- Sloping front of a benchtop centrifuge; it carries a touchscreen worked with gloves.
- Datum: outer face of the cabinet's front wall, underside of its floor, mid-width. The cabinet is 451 mm wide.
- Front wall: M4 screws come forward through it at x = ±170, 233 up. The lid starts 3 mm behind the wall's face, 256 up.
- Floor: M4 screws come up from below at x = ±120, 18 behind the wall's face. Rubber feet start 28 behind it.
- Screen surround, 240 wide: it lies on a face leaning back 10 degrees and wraps over a level top 299 up. The two planes meet 44 in front of the wall, rounded to 20. It runs 169 down the slope.
- Its M3 screws are driven from behind, at x = ±108, 44 and 115 down the slope.
- The screen's 188 x 104 board passes through, centred 78 down.
- Screen and surround weigh about 0.5 kg.
- Ends: a cheek of 1.5 mm sheet steel is welded into each, flush.
- Room in front: 140 mm. 300 a year.

One section runs across the whole width, so a single sheet can form top, front, chin and both fixing flanges. I use 1.5 mm DC01 steel, laser-cut, bent and rolled, then powder coated once the cheeks are welded in. At 455 mm it overlaps the cabinet by 2 mm on each side.

The surround needs a flat seat. Below the 20 mm brow the face stays flat from 17 to 173 mm down the slope, just past the surround's end at 169. There the chin begins, on a radius of 165 mm, and tucks back at 35 degrees.

At the top a flange turns down in front of the wall, clear of the lid, and ends 13 mm below its screws. It takes two clinch nuts, since 1.5 mm holds only two turns of M4. The bottom flange runs back under the floor and stops where the feet begin.

The top flange would block the driver for the upper M3 screws, so it has two 10 mm holes in line with them. The opening of 192 x 108 mm leaves 2 mm round the screen's board.

CAD program (build123d, mm):

```python
"""Fascia. Its front looks towards -Y, and the outer face of the cabinet's front wall is at y = -243.
The solid's z = 0 is the underside of the floor; the heights named below count from the bench, 30 lower."""

from math import cos, radians, sin, tan
from build123d import *

UP = (0, 0, 1)
DOWN = (0, 0, -1)
RIGHT = (1, 0, 0)
BACK = (0, 1, 0)
CUT = Mode.SUBTRACT
WIDTH = 455
THIN, THICK = 1.5, 2
FLOOR, DECK = 30, 283  # underside of the floor, top of the deck
FRONT = -243
HIGH_ROW = DECK - 20
PANEL_SCREWS = (-170, 0, 170)
CLEAR = {3: 3.4, 4: 4.5, 5: 5.5}  # screw holes
CLINCH = {4: (5.4, 7.9, 2), 6: (8.7, 11, 4), 8: (10.5, 12.7, 5.5)}  # clinch nuts: shank, body, height
FASCIA_TOP, BROW_Y, BROW_R, LEAN = 329, -287, 20, 10
CHIN_Z, CHIN_R, TUCK = 91, 165, 35
RETURN_Z, TOE_Y, DRIVER_Z = 250, -215, 276.5  # the flanges that hold it
SCREEN_Y = -78
SCREEN_BOARD = (188, 104)
BEZEL_BOSSES = [(x, y) for x in (-108, 108) for y in (-44, -115)]


def at(x, y, z, way=UP):
    """A place whose z points along way."""
    return Plane((x, y, z), x_dir=BACK if way[0] else RIGHT, z_dir=way).location


def behind(places, stack):
    """Where the nuts of these screws stand, behind a stack of sheet."""
    return [p * Pos(0, 0, -stack) * Rot(180, 0, 0) for p in places]


FACE = Plane((0, BROW_Y, FASCIA_TOP), x_dir=RIGHT, z_dir=(0, -cos(radians(LEAN)), sin(radians(LEAN)))).location
BROW_SCREWS = [at(x, FRONT + 2 * THICK, HIGH_ROW, BACK) for x in PANEL_SCREWS[::2]]
TOE_SCREWS = [at(x, TOE_Y - 10, FLOOR - THIN, DOWN) for x in (-120, 120)]
FASCIA_NUTS = behind(BROW_SCREWS, 2 * THICK + THIN)
INSERTS = [FACE * at(x, y, 0, DOWN) for x, y in BEZEL_BOSSES]
BEZEL_SCREWS = [p * Pos(0, 0, THIN) for p in INSERTS]


def folded(corners, thickness, plane):
    """The section of a bent sheet, whose metal lies left of a line through the corners."""
    with BuildSketch(plane) as sketch:
        with BuildLine():
            FilletPolyline(*[c[:2] for c in corners], radius=[c[2] for c in corners[1:-1]])
            offset(amount=thickness, side=Side.LEFT)
        make_face()
    return sketch.sketch


def holes(places, d, base=0, depth=7):
    """Holes at the places of fasteners, in a piece whose origin stands at the height base."""
    with Locations(*[Pos(0, 0, -base) * p for p in places]):
        Cylinder(d / 2, 2 * depth, mode=CUT)


CHIN_Y = BROW_Y - (FASCIA_TOP - CHIN_Z) * tan(radians(LEAN))
FASCIA_LINE = [(FRONT, RETURN_Z - FLOOR), (FRONT, FASCIA_TOP - FLOOR, 2 * THIN), (BROW_Y, FASCIA_TOP - FLOOR, BROW_R), (CHIN_Y, CHIN_Z - FLOOR, CHIN_R),
               (CHIN_Y + (CHIN_Z - FLOOR + THIN) * tan(radians(TUCK)), -THIN, 2 * THIN), (TOE_Y, -THIN)]

with BuildPart() as part:
    extrude(folded(FASCIA_LINE, THIN, Plane.YZ), WIDTH / 2, both=True)
    holes(FASCIA_NUTS, CLINCH[4][0], FLOOR)
    holes(TOE_SCREWS, CLEAR[4], FLOOR)
    holes(BEZEL_SCREWS, CLEAR[3], FLOOR)
    holes([at(x, FRONT, DRIVER_Z, BACK) for x, y in BEZEL_BOSSES[::2]], 10, FLOOR)  # for the driver to reach the upper screws
    with BuildSketch(Plane(Pos(0, 0, -FLOOR) * FACE)):
        with Locations((0, SCREEN_Y)):
            RectangleRounded(SCREEN_BOARD[0] + 4, SCREEN_BOARD[1] + 4, 3)
    extrude(amount=-THIN, mode=CUT)

result = part.part
```
